- A pivot at each end of the push rods in a pallet truck's forks.
- The rod's eye sits in the middle, with a greased, lined bush of 25 mm bore, 30 mm long.
- Either side of it is a steel cheek, 12.2 to 12.7 mm thick, with a reamed 25 mm bore. The cheeks are 33 to 33.6 mm apart and at most 58.4 mm over both.
- Force: 30 kN across the pin, while the rod swings to and fro at every lift.
- The pin passes a slot 72 mm wide in the fork, centred on it, and must not touch its edges.
- It has to come out with hand tools, for a new bush.
- 1,200 a year.

Plain round bar is the right form; the questions are hardness, length and how it stays in.

Held at both cheeks and loaded over the bush's 30 mm, the pin sees 15 kN x (22.85 - 7.5) mm = 230 N·m, or about 150 MPa. Shear is 31 MPa. Strength is easy, but the bush presses with 40 MPa and rubs, so the surface decides: 42CrMo4, turned, hardened and ground to 24.97 mm for a running fit.

Two circlips hold it, in grooves 1.3 mm wide and 23.9 mm across. They leave at least 1 mm of end play over the cheeks, and pliers remove them. The pin can't be drawn inside the fork, though: it has to slide 33.5 + 29.2 = 63 mm sideways to leave the cheeks, and the slot's edge stops it after about 2 mm. For a new bush, the rod and its cheeks are first taken out of the fork together, with the pin still in them. The grooves lie outside the cheeks, where the pin carries no bending.

With 2.5 mm beyond each groove, the pin is 67 mm long and keeps 2 mm to the slot on each side, end play included. Chamfers of 1 mm lead it through the bush without scraping the lining.

The model, in build123d:

```python
"""Rod pin."""

import math
from build123d import *

FORK_T = 6.35
PLATE_T = 9.53
LUG_T = 12.7
SIDES = (-1, 1)  # the near side, then the far side
FORK_W = 160
FORK_Y = 260
PIN_D, BIG_PIN_D, PIN_PLAY = 20, 25, 0.03  # pins are f7 in wrapped bushes to ISO 3547
LONG_BUSH_L = 25
GROOVE_W = 1.3
END_PLAY = 1
PIN_END = 2.5
PIN_LEAD = 1
CENTRE_L = 3
GROOVE_D = {PIN_D: 19, BIG_PIN_D: 23.9}
JAW, ROD_JAW = 27, 33  # gaps between the two plates that hold an upper link, and a push rod or a lever lug
SET_GROOVE_W = 6.5
SET_GROOVE_DEEP = 1.5
HEAD_PIN_PLAY = 0.25  # b11, since the spine ribs are reamed first and then welded on a mandrel
SHAFT_FLOAT = 3.8
PIVOT_Y = 300
LEVER_PIN_PLAY = 0.06  # e7, since the shaft's seats are bored from either end
COLLAR_W = 16
COLLAR_GROOVE = (8.5, 1)
ROCKER_W = 140
ROCKER_GAP = 107
ROCKER_ARM_Y = (ROCKER_W + ROCKER_GAP) / 4
BOSS_Y = FORK_W / 2 - FORK_T - LUG_T / 2
ROCKER_PIN_L = FORK_W - 0.4
BOX_Y = FORK_Y + FORK_W / 2
RIB_Y = 38
RAM_JAW = 32
ON = (Align.CENTER, Align.CENTER, Align.MIN)  # a solid that stands on its place
LINK_GRIP, ROD_GRIP, FOOT_GRIP, HEAD_GRIP = JAW + 2 * LUG_T, ROD_JAW + 2 * LUG_T, RAM_JAW + 2 * LUG_T, 2 * (RIB_Y + PLATE_T)
SHAFT_L = 2 * (PIVOT_Y - SHAFT_FLOAT)
SHAFT_SEAT_L = LONG_BUSH_L + 3
LEVER_PIN_TAIL, COLLAR_AT = BOX_Y + PLATE_T / 2 - (SHAFT_L / 2 - SHAFT_SEAT_L + 2), (PLATE_T + END_PLAY + COLLAR_W) / 2  # from the side plate's middle


def clip_groove(d, grip, side):
    """(middle, width, diameter) of the groove for a circlip beside what a pin grips about z = 0."""
    return side * (grip + END_PLAY + GROOVE_W) / 2, GROOVE_W, GROOVE_D[d]


def set_groove(d, z, wide=SET_GROOVE_W, deep=SET_GROOVE_DEEP):
    return z, wide, d - 2 * deep


def pin_end(grip):
    return (grip + END_PLAY) / 2 + GROOVE_W + PIN_END


def clipped(d, grip, play=PIN_PLAY):
    return d - play, -pin_end(grip), pin_end(grip), [clip_groove(d, grip, side) for side in SIDES]


def flush(length, screw_z):
    return PIN_D - PIN_PLAY, -length / 2, length / 2, [set_groove(PIN_D, side * screw_z) for side in SIDES]


PINS = {  # diameter, both ends, grooves
    "Link pin": clipped(PIN_D, LINK_GRIP),
    "Lug pin": clipped(PIN_D, ROD_GRIP),
    "Rod pin": clipped(BIG_PIN_D, ROD_GRIP),
    "Foot pin": clipped(BIG_PIN_D, FOOT_GRIP),
    "Head pin": clipped(BIG_PIN_D, HEAD_GRIP, HEAD_PIN_PLAY),
    "Rocker pin": flush(ROCKER_PIN_L, BOSS_Y),
    "Roller axle": flush(ROCKER_W, ROCKER_ARM_Y),
    "Lever pin": (BIG_PIN_D - LEVER_PIN_PLAY, -pin_end(PLATE_T), LEVER_PIN_TAIL, [clip_groove(BIG_PIN_D, PLATE_T, -1), set_groove(BIG_PIN_D, COLLAR_AT, *COLLAR_GROOVE)]),
}


def grooved_pin(d, low, high, grooves):
    with BuildPart() as pin:
        add(drum(d, low, high))
        chamfer(pin.edges().filter_by(GeomType.CIRCLE), PIN_LEAD)
        for z, wide, floor in grooves:
            with Locations((0, 0, z)):
                Cylinder(d, wide, mode=Mode.SUBTRACT)
                Cylinder(floor / 2, wide)
        if high - low > 3 * d:  # centre hole
            with Locations((0, 0, high - CENTRE_L / 2)):
                Cone(0, CENTRE_L * math.tan(math.radians(30)), CENTRE_L, mode=Mode.SUBTRACT)
    return pin.part


def drum(d, z0, z1, at=(0, 0)):
    with BuildPart() as solid:
        with Locations((*at, z0)):
            Cylinder(d / 2, z1 - z0, align=ON)
    return solid.part


result = grooved_pin(*PINS['Rod pin'])
```
